- Closes the back of a robot joint's motor, holds its rear bearing, and carries brake and electronics. 800 a year.
- Datum: axis and rear face; depth runs into the motor.
- Motor case: Ø66, bore Ø56.05, ends at depth 3; M2 threads on Ø61 at 90, 210 and 330°.
- Bearing: 25 x 32 x 4, front at depth 6, on a wave washer 1 high that pushes with 10 N. The shaft behind it is Ø25.
- Windings: from depth 5, between Ø41.6 and Ø53.6.
- On the rear face, M2 on Ø44.6: board posts at 60, 180 and 300°; brake solenoid at 102 and 138°; heat bridge, 4.6 W, at 233 and 285°. Studs go in 3 mm.
- The solenoid's Ø3 pin drops 1 mm deep at radius 18.5, 120°, and must not touch.
- Leads: Ø2.4 sleeves on Ø43.4 at 34, 204.3, 213 and 221.7°.

The bearing's pocket and the fit in the case must share one axis, so I turn the plate from 6061 bar and drill it on the mill. Aluminium also takes the bridge's 4.6 W out to the motor case.

The plate is 3 mm thick at the rim. Inside that, a spigot of Ø56.03 goes 1 mm into the case and centres the bearing. It also makes the plate 4 mm thick where the M2 threads are, so a 3 mm stud has full thread and can't reach the windings, which begin 1 mm further in.

The bearing sits in a Ø32.02 pocket, a sliding fit, so that the wave washer can push it. A lip 1 mm thick with a Ø29 hole backs the washer and clears the shaft. The pocket's wall is a Ø34 boss that reaches in under the windings.

The pin's pocket is Ø3.6 and 2 mm deep. With 0.3 mm all round, the pin never bears on the aluminium.

CAD program (FreeCAD, mm):

```python
"""Large rear plate. z = 0 is the joint's output face; the plate's rear face lies at z = 85.8, and depth runs from there toward lower z.
Angles run anticlockwise, seen from the rear."""

import math
import FreeCAD as App
import Part
from FreeCAD import Vector


def sin(degrees):
    return math.sin(math.radians(degrees))


def cos(degrees):
    return math.cos(math.radians(degrees))


SNUG = 0.02
BOND = 0.05
CLEARANCE = {2: 2.4}  # ISO 273
SMALL = 2  # thread of posts, plates and boards

nose = 8  # thickness of the output flange
roller_w = 12  # crossed roller bearing
cup = 28.8  # length of the flexspline
body_d = 66
stator = (56, 39, 18, 3.5)  # outside, bore, stack, end winding
shaft_d = 25
motor_l = 37  # to the rear face of the rear plate
post_circle = 44.6
lead_circle = 43.4

SPIGOT = 1
LIP = 1
PLATE = 3
BEARING_W = 4
WAVE_HIGH = 1
POST_ANGLE, PLATE_ANGLE, SOLENOID_ANGLE, LEAD_STEP, LEAD_HOLE = 60, 90, 120, 3.3, 2.4
PIN_RADIUS = 18.5
PIN_POCKET = 2
PIN_POCKET_D = 3.6
SOLENOID_SPREAD = 18
BRIDGE_ANGLES = (233, 285)
PIN_BRAKE_LEADS = (213, 34)  # where the phases and the windings' thermistor leave the rear plate

roller_end = nose + roller_w
case_at = roller_end + cup
back = case_at + motor_l
rear_bearing = back - LIP - WAVE_HIGH - BEARING_W
case_end = back - PLATE
plate_circle = (body_d + stator[0]) / 2


def on_circle(d, angles):
    return [(d / 2 * cos(a), d / 2 * sin(a)) for a in angles]


def spaced(count, first=0):
    return [first + 360 * k / count for k in range(count)]


def chamfered(outline):
    """(diameter, z) corners; a third size chamfers that corner."""
    points = []
    for before, (d, z, *edge), after in zip(outline[-1:] + outline[:-1], outline, outline[1:] + outline[:1]):
        if not edge:
            points.append((d, z))
            continue
        for toward in (before, after):
            step = Vector((toward[0] - d) / 2, 0, toward[1] - z).normalize() * edge[0]
            points.append((d + 2 * step.x, z + step.z))
    return points


def turned(outline):
    """The half section of a round body about z."""
    points = [Vector(d / 2, 0, z) for d, z in chamfered(outline)]
    return Part.Face(Part.makePolygon(points + points[:1]))


def turn(outline):
    return turned(outline).revolve(Vector(0, 0, 0), Vector(0, 0, 1), 360)


def rods(places, d, z0, z1):
    return [Part.makeCylinder(d / 2, z1 - z0, Vector(x, y, z0)) for x, y in places]


def lead_angles():
    """The three phases, then the thermistor's twin lead."""
    phases, thermistor = PIN_BRAKE_LEADS
    step = math.degrees(2 * LEAD_STEP / lead_circle)
    return [phases - step, phases, phases + step, thermistor]


plate_screws = on_circle(plate_circle, spaced(3, PLATE_ANGLE))
post_places = on_circle(post_circle, spaced(3, POST_ANGLE))
lead_places = on_circle(lead_circle, lead_angles())
bridge_screws = on_circle(post_circle, BRIDGE_ANGLES)
solenoid_screws = on_circle(post_circle, [SOLENOID_ANGLE - SOLENOID_SPREAD, SOLENOID_ANGLE + SOLENOID_SPREAD])
plate_threads = post_places + solenoid_screws + bridge_screws
PIN_PLACE = on_circle(2 * PIN_RADIUS, [SOLENOID_ANGLE])


def rear_plate_outline():
    lip, race, boss, spigot = shaft_d + 4, shaft_d + 7 + SNUG, shaft_d + 9, stator[0] + BOND - SNUG
    return [(race, rear_bearing, 0.3), (boss, rear_bearing), (boss, case_end - SPIGOT), (spigot, case_end - SPIGOT, 0.3), (spigot, case_end),
            (body_d, case_end), (body_d, back, 0.3), (lip, back), (lip, back - LIP), (race, back - LIP)]


def make_rear_plate():
    holes = rods(plate_screws, CLEARANCE[SMALL], case_end, back)
    holes += rods(plate_threads, SMALL, case_end - SPIGOT, back)
    holes += rods(lead_places, LEAD_HOLE, case_end - SPIGOT, back)
    holes += rods(PIN_PLACE, PIN_POCKET_D, back - PIN_POCKET, back)
    return turn(rear_plate_outline()).cut(holes)


result = make_rear_plate()
Part.show(result)
```
